- The long wall of a 35 l hydraulic tank, on the side that faces a demolition machine's arm.
- Datum: the slew axis; x forward, y to the left. The tank lies on the right.
- Top and bottom plates are 227 mm apart inside.
- The tank's outer wall ends at x = 89, y = −125 in front and at x = −581, y = −88 behind. This wall closes the gap.
- The folded arm's hoses need all the room from y = −125 to the middle, as far back as x = −300. Behind x = −335 the tank may come to y = −88.
- Returning oil enters through an M30 socket at x = −420, 97 mm above the bottom plate's inner face.
- Oil at tank pressure; vibration. 100 a year.

The hoses fix the front of this wall, but not the back. Stepping it out by 37 mm behind the bay gains about 37 × 246 × 227 mm³, or 2 litres.

So the wall is one sheet with two opposite bends of about 47° and 6 mm inside radii. A step made of separate plates would add two upright seams that could leak.

A head of oil 227 mm high presses with only 2 kPa. The 3 mm thickness is there for sound, tight welds and for vibration, not for strength. S235 bends and welds easily.

The sheet is 227 mm high, to fit between the plates, and its metal lies on the tank side of the given line, so none of it enters the hose bay. A 30 mm hole, cut with the outline, leads in from the return socket, which is 44 mm across and is welded on the wall's outer face.

CAD program (OpenSCAD, mm):

```openscad
// Tank inner wall. z = 0 is the ground under the machine, 986 below the bottom plate's inner face.

$fn = 96;
eps = 0.01;

SHELF_Z = 965;
SHELF_T = 6;
SHELF_TOP = SHELF_Z + SHELF_T;
BAY_HALF = 125;  // tank, cabinet and roof leave this room for the folded arm's hoses
BAY_END = -300;
TANK_X = [-584, 92];
TANK_Y = [-350, -88];
TANK_TOP = 1216;
TANK_T = 3;
TANK_STEP = [[BAY_END, -BAY_HALF], [BAY_END - 35, TANK_Y[1]]];
ROOF_Z = 1228;

RETURN_WAY = [-420, 10];
TANK_FLOOR = SHELF_TOP + ROOF_Z - TANK_TOP;  // the tank stands on four bosses, 12 above the shelf
TANK_HEIGHT = TANK_TOP - TANK_FLOOR - 2 * TANK_T;
RETURN_Z = TANK_FLOOR + 100;
SOCKET_THREAD = 30;
BEND_R = 2 * TANK_T;  // inside radius of each bend
MARGIN = 50;          // the bay runs on this far past the wall's ends

// The room on the bay side of the wall, its corners rounded to suit the bends
module bay() {
    left = TANK_X[0] - MARGIN;
    right = TANK_X[1] + MARGIN;
    back = TANK_Y[1] + MARGIN;

    offset(r = BEND_R) offset(delta = -BEND_R)
        offset(r = -BEND_R - TANK_T) offset(delta = BEND_R + TANK_T)
            polygon([
                [right, TANK_STEP[0][1]],
                TANK_STEP[0],
                TANK_STEP[1],
                [left, TANK_STEP[1][1]],
                [left, back],
                [right, back]
            ]);
}

// Section of the bent sheet
module wall_section() {
    intersection() {
        difference() {
            offset(delta = TANK_T) bay();
            bay();
        }
        translate([TANK_X[0] + TANK_T, -BAY_HALF - TANK_T - 1])
            square([TANK_X[1] - TANK_X[0] - 2 * TANK_T,
                    TANK_Y[1] + BAY_HALF + TANK_T + 2]);
    }
}

difference() {
    translate([0, 0, TANK_FLOOR + TANK_T])
        linear_extrude(height = TANK_HEIGHT)
            wall_section();

    // return socket
    translate([RETURN_WAY[0], TANK_Y[1] - TANK_T - eps, RETURN_Z])
        rotate([-90, 0, 0])
            cylinder(d = SOCKET_THREAD, h = TANK_T + 2 * eps);
}
```
